- Lid over the lead window in a servo motor's body; it also carries the power receptacle, which is plugged and turned by hand at every hire.
- Datum: the window's centre, x along the body, y across it.
- Body: a flat 70 mm across and 48 along. The window is a slot 52 (y) by 10 (x). An O-ring lies round it in an oval groove, 57.6 by 15.6 outside.
- Receptacle: foot 25.5 mm square, centred at y = -13.5, with its own O-ring of 17 mm inside diameter. Its four M2.5 screws, on a 19.8 mm square, run on into the body.
- A sleeve of leads, 7 mm thick, rises through the receptacle's centre.
- The joint must keep out a water jet.
- Earth: the leads carry 230 V. The plate gets its protective earth from the body, through bare joint faces.
- 400 a year.

A flat lid needs no more than sheet: 5052 aluminium, 2.28 mm thick, cut by laser and then countersunk. It needs no tool. It takes paint on its top and edges only. The underside is masked and stays bare, since it carries the protective earth from the body; so does the 25.5 mm square under the receptacle's foot, which passes the earth on to the metal shell that is turned by hand. With paint there, a chafed lead could make either of them live.

At 31 x 64 mm with corners of radius 3, it covers the O-ring's groove by 3.2 mm at the ends and 7.7 at the sides, and stays on the flat.

The lead hole is 10 mm and sits under the receptacle at y = -13.5. It leaves 1.5 mm round the sleeve, and an unbroken land for the receptacle's O-ring. Four 2.9 mm holes let the receptacle's screws pass into the body. They clear the oval groove by 0.65 mm, so no screw opens a way for water.

Those screws press on one half only. Four countersunk M2.5 screws at the corners, on 25 x 58 mm, hold the rest down evenly, and their heads lie flush beside the receptacle's foot.

The part in CadQuery (millimetres):

```python
"""Power plate."""

import math
import cadquery as cq

CLEARANCE = {2.5: 2.9, 3: 3.4, 4: 4.5, 5: 5.5}
PLATE_W, PLATE_L, PLATE_T, PLATE_R = 31, 64, 2.28, 3
PLATE_GRID = (25, 58)  # along the body, across it
COUNTERSINK_D = 5.5
POWER_SIDE = 13.5
WINDOW_W = 10
SOCKET_GRID = 19.8


def grid(across, along):
    return [(i * across / 2, j * along / 2) for i, j in ((1, 1), (-1, 1), (-1, -1), (1, -1))]


def socket_screws(side):
    return [(x, y - side) for x, y in grid(SOCKET_GRID, SOCKET_GRID)]


def plate_screws(side):
    """Where a receptacle stands on the plate's end, its own screws hold that end."""
    return [p for p in grid(*PLATE_GRID) if all(math.dist(p, q) > COUNTERSINK_D for q in socket_screws(side))]


side = POWER_SIDE

plate = (
    cq.Workplane("XY")
    .box(PLATE_W, PLATE_L, PLATE_T, centered=(True, True, False))
    .edges("|Z")
    .fillet(PLATE_R)
    .faces(">Z")
    .workplane()
    .pushPoints([(0, -side)])
    .hole(WINDOW_W)
    .faces(">Z")
    .workplane()
    .pushPoints(socket_screws(side))
    .hole(CLEARANCE[2.5])
    .faces(">Z")
    .workplane()
    .pushPoints(plate_screws(side))
    .cskHole(CLEARANCE[2.5], COUNTERSINK_D, 90)
)

result = plate
```
